A linear stage needs a housing that joins its rail to a servo motor and holds the screw's thrust bearings. Datum: x = 0 at the rail's end face, negative towards the motor; y from the mid-plane; z from the bed; screw axis at z 32. The rail offers M5 threads at y ±37.5, z 5.5 and 24, and 4 mm dowels at y ±28, z 6.5. The bearings are 26 mm across and fill x -18 to -2; their retainer takes M3 screws at y ±9, z 17 and 47. The 8 mm screw end stops at x -51. The motor has a 30 mm shaft, a 50 mm pilot and M5 screws on a 70 mm circle; an adapter plate may use M4 on a 60 mm circle instead. A cover rests at z 60, with M4 screws at x -6, y ±37.5, and skirts whose inner faces are at y ±42.6 down to z 46. Thrust reaches 1,075 N. A key must reach the coupling. Make 3,000 a year.

Milled from solid, this shape would begin as 1.25 kg of aluminium, most of it cut away. At 3,000 a year a gravity die in A356 pays, with 1° of draft. End faces, bores, seats, ledge and holes are machined, and the rest is painted.

The length of 87 mm leaves 6 mm between the motor's shaft and the screw's end. A top window 50 x 60 mm and open flanks let a key reach the coupling. Four 5 mm holes in the motor flange line up with the rail screws.

Behind the bearings at least 4 mm of wall remains. At 1,075 N it sees 1,075 / (π x 26 x 4) = 3.3 MPa in shear. The underside stands 1.5 mm off the bed, so only the rail seats there. The sides are milled to 84 mm under the cover's skirts, which clear them by 0.6 mm each.

The part in CadQuery (millimetres):

```python
"""Motor bracket."""

import math
import cadquery as cq

AXIS_Z = 32
CLEARANCE = {2.5: 2.9, 3: 3.4, 4: 4.5, 5: 5.5, 6: 6.6}
PITCH = {2.5: 0.45, 3: 0.5, 4: 0.7, 5: 0.8, 6: 1}
LEAD_IN, DRILL_POINT = 0.4, 0.18
RAIL_L = 440
RAIL_W = 86
END_Y = 37.5
END_ZS = (5.5, 24)
END_HOLES = [(s * END_Y, z) for s in (-1, 1) for z in END_ZS]
DOWEL_D = 4
DOWEL_L = 10
DOWEL_Y = 28
DOWEL_Z = 6.5
DOWEL_PLAY = 0.02
DOWEL_HOLES, DOWEL_DEPTH = [(-DOWEL_Y, DOWEL_Z), (DOWEL_Y, DOWEL_Z)], DOWEL_L / 2 + 1.5
JOURNAL_D = 10
THRUST_BEARING = (JOURNAL_D, 26, 8)
THRUST_X = -18
SHAFT_HOLE_D = 17
RETAINER_HOLES, RETAINER_TAP = [(y, AXIS_Z + z) for y in (-9, 9) for z in (-15, 15)], 8
BRACKET_L, HOUSING_W, HOUSING_Z, BRACKET_TOP, FRAME_Z = 87, 85, 1.5, 64, 50
DRAFT, EDGE_R = 1, 1
RECESS_X, RECESS_Y, RECESS_R = (-72.2, -13.2), 25.5, 3
WINDOW_X, WINDOW_W, WINDOW_R = (-72, -22), 60, 3
TROUGH_Z, TROUGH_R, TROUGH_FILLET = 21, 23, 1.5
FLANGE_T, HEAD_SEAT_R, HEAD_SEAT_Z = 12, 5, 30
LEDGE_X, LEDGE_Z = -13, 60
REBATE_W, REBATE_R = 84, 5  # the bracket is milled to this width under the cover's skirts, which clear it by 0.6 a side
LABEL_X, LABEL_SIZE, LABEL_DEPTH = -42, (32, 42), 0.6
EJECTOR_XS, EJECTOR_YS, EJECTOR_D, EJECTOR_DEPTH = (-80, -6), (-36, 0, 36), 8, 0.2
PILOT_D, PILOT_DEPTH, COUPLING_BORE, KEY_HOLE_D = 50, 3.5, 45, 5  # 60 mm servo flange: pilot 50, 4 x M5 on PCD 70
MOTOR_PCD, ADAPTER_PCD, ADAPTER_ANGLE, FACE_TAP = 70, 60, 30, 8.5
MOTOR_HOLES = [(MOTOR_PCD / 2 * math.cos(a), AXIS_Z + MOTOR_PCD / 2 * math.sin(a)) for a in map(math.radians, range(45, 360, 90))]
ADAPTER_HOLES = [(s * ADAPTER_PCD / 2 * math.cos(a), AXIS_Z + ADAPTER_PCD / 2 * math.sin(a)) for s in (-1, 1) for a in map(math.radians, (-ADAPTER_ANGLE, ADAPTER_ANGLE))]
TAIL_T = 13
SKIRT_Z = 46
REBATE_Z = SKIRT_Z - 0.5
COVER_XS, COVER_Y, COVER_TAP = (-FLANGE_T / 2, RAIL_L + TAIL_T / 2), 37.5, 7.5

MOTOR_FACE = cq.Plane(origin=(-BRACKET_L, 0, 0), xDir=(0, -1, 0), normal=(-1, 0, 0))
RAIL_FACE = cq.Plane.named("YZ")
LEDGE = cq.Plane.named("XY", origin=(0, 0, LEDGE_Z))


def mirrored(half):
    """A closed outline from its +y half."""
    return half + [(-y, z) for y, z in reversed(half)]


def rounded(length, width, r):
    """A rectangle with round corners."""
    return cq.Sketch().rect(length, width).vertices().fillet(r)


def turned(outline):
    """A solid of revolution about z from (radius, z) corners."""
    return cq.Workplane("XZ").polyline(outline).close().revolve(360, (0, 0, 0), (0, 1, 0)).val()


def rim(d, mouth):
    return [(d / 2 + mouth, 0), (d / 2, -mouth)] if mouth else [(d / 2, 0)]


def hole(d, depth, mouth=0.0, point=False):
    """The room of a hole that goes down from z = 0, with a chamfered mouth and a drill's point if asked."""
    return turned([(0, 0), *rim(d, mouth), (d / 2, -depth), (0, -depth - (DRILL_POINT * d if point else 0))])


def tapped(d, depth):
    """The room of a blind tapped hole: the thread, and two pitches of its tap drill below."""
    core, floor = d - PITCH[d], depth + 2 * PITCH[d]
    return turned([(0, 0), (d / 2, 0), (d / 2, -depth), (core / 2, -depth), (core / 2, -floor), (0, -floor - DRILL_POINT * core)])


def placed(plane, spots, room):
    """The same room at each spot of a face."""
    return cq.Workplane(plane).pushPoints(spots).eachpoint(lambda loc: room.moved(loc), True)


def lean(height):
    return height * math.tan(math.radians(DRAFT))


def bracket_section():
    """The casting is widest at its parting, the underside of the top frame."""
    return mirrored([(HOUSING_W / 2 - lean(FRAME_Z - HOUSING_Z), HOUSING_Z), (HOUSING_W / 2, FRAME_Z), (HOUSING_W / 2 - lean(BRACKET_TOP - FRAME_Z), BRACKET_TOP)])


def bracket_window():
    """The room for the coupling: the top window, and the round trough under it."""
    trough_y = math.sqrt(TROUGH_R**2 - (AXIS_Z - TROUGH_Z) ** 2)
    trough = (
        cq.Workplane("YZ")
        .moveTo(trough_y, TROUGH_Z)
        .lineTo(HOUSING_W / 2, TROUGH_Z)
        .lineTo(HOUSING_W / 2, TROUGH_Z + BRACKET_TOP)
        .lineTo(-HOUSING_W / 2, TROUGH_Z + BRACKET_TOP)
        .lineTo(-HOUSING_W / 2, TROUGH_Z)
        .lineTo(-trough_y, TROUGH_Z)
        .threePointArc((0, AXIS_Z - TROUGH_R), (trough_y, TROUGH_Z))
        .close()
        .extrude(-BRACKET_L)
    )
    return (
        cq.Workplane("XY", origin=(sum(WINDOW_X) / 2, 0, BRACKET_TOP))
        .placeSketch(rounded(WINDOW_X[1] - WINDOW_X[0], WINDOW_W, WINDOW_R))
        .extrude(HOUSING_Z - BRACKET_TOP, taper=DRAFT)
        .intersect(trough)
        .edges()
        .filter(lambda e: e.Center().z < TROUGH_Z - 1 and e.BoundingBox().ylen > 1)
        .fillet(TROUGH_FILLET)
    )


def bracket_recess():
    """The open flank under the top frame, on +y."""
    spread = lean(FRAME_Z)
    return (
        cq.Workplane("XY", origin=(sum(RECESS_X) / 2, RECESS_Y - spread + HOUSING_W / 4, 0))
        .placeSketch(rounded(RECESS_X[1] - RECESS_X[0] + 2 * spread, HOUSING_W / 2, RECESS_R + spread))
        .extrude(FRAME_Z, taper=DRAFT)
        .faces(">Z")
        .edges()
        .fillet(RECESS_R - 0.5)
    )


def bracket_casting():
    """The bracket as cast."""
    recess = bracket_recess()
    label = (
        cq.Workplane("XY", origin=(LABEL_X, 0, HOUSING_Z))
        .placeSketch(rounded(*LABEL_SIZE, RECESS_R))
        .extrude(LABEL_DEPTH, taper=20)
    )
    ejectors = (
        cq.Workplane("XY", origin=(0, 0, HOUSING_Z))
        .pushPoints([(x, y) for x in EJECTOR_XS for y in EJECTOR_YS])
        .circle(EJECTOR_D / 2)
        .extrude(EJECTOR_DEPTH)
    )
    return (
        cq.Workplane("YZ")
        .polyline(bracket_section())
        .close()
        .extrude(-BRACKET_L)
        .edges("|X and >Z")
        .fillet(EDGE_R)
        .cut(bracket_window())
        .cut(recess)
        .cut(recess.mirror("XZ"))
        .cut(label)
        .cut(ejectors)
    )


# flat seats for the heads of the rail screws
head_seats = (
    cq.Workplane("XY", origin=(0, 0, HEAD_SEAT_Z))
    .pushPoints([(-FLANGE_T - HEAD_SEAT_R, s * (END_Y + HEAD_SEAT_R)) for s in (-1, 1)])
    .slot2D(6 * HEAD_SEAT_R, 2 * HEAD_SEAT_R, 90)
    .extrude(-HEAD_SEAT_Z)
)
# the ledge for the cover
ledge = cq.Workplane(LEDGE).rect(-2 * LEDGE_X, RAIL_W).extrude(BRACKET_TOP - LEDGE_Z)
# rebates for its skirts
rebates = (
    cq.Workplane("XY", origin=(0, 0, REBATE_Z))
    .pushPoints([(0, s * (REBATE_W / 2 + REBATE_R)) for s in (-1, 1)])
    .slot2D(-2 * LEDGE_X + 2 * REBATE_R, 2 * REBATE_R)
    .extrude(BRACKET_TOP - REBATE_Z)
)

bracket = bracket_casting().cut(head_seats).cut(ledge).cut(rebates)

bracket = (
    bracket
    .cut(placed(MOTOR_FACE, [(0, AXIS_Z)], hole(PILOT_D, PILOT_DEPTH, LEAD_IN)))
    .cut(placed(MOTOR_FACE, [(0, AXIS_Z)], hole(COUPLING_BORE, BRACKET_L / 4)))
    .cut(placed(MOTOR_FACE, MOTOR_HOLES, tapped(5, FACE_TAP)))
    .cut(placed(MOTOR_FACE, ADAPTER_HOLES, tapped(4, FACE_TAP)))
    .cut(placed(MOTOR_FACE, END_HOLES, hole(KEY_HOLE_D, BRACKET_L / 4)))  # a key reaches the rail screws through these
    .cut(placed(RAIL_FACE, [(0, AXIS_Z)], hole(THRUST_BEARING[1], -THRUST_X, LEAD_IN)))
    .cut(placed(RAIL_FACE, [(0, AXIS_Z)], hole(SHAFT_HOLE_D, BRACKET_L / 2)))
    .cut(placed(RAIL_FACE, END_HOLES, hole(CLEARANCE[5], BRACKET_L / 4)))
    .cut(placed(RAIL_FACE, DOWEL_HOLES, hole(DOWEL_D + DOWEL_PLAY, DOWEL_DEPTH, LEAD_IN, point=True)))
    .cut(placed(RAIL_FACE, RETAINER_HOLES, tapped(3, RETAINER_TAP)))
    .cut(placed(LEDGE, [(COVER_XS[0], s * COVER_Y) for s in (-1, 1)], tapped(4, COVER_TAP)))
)

result = bracket
```
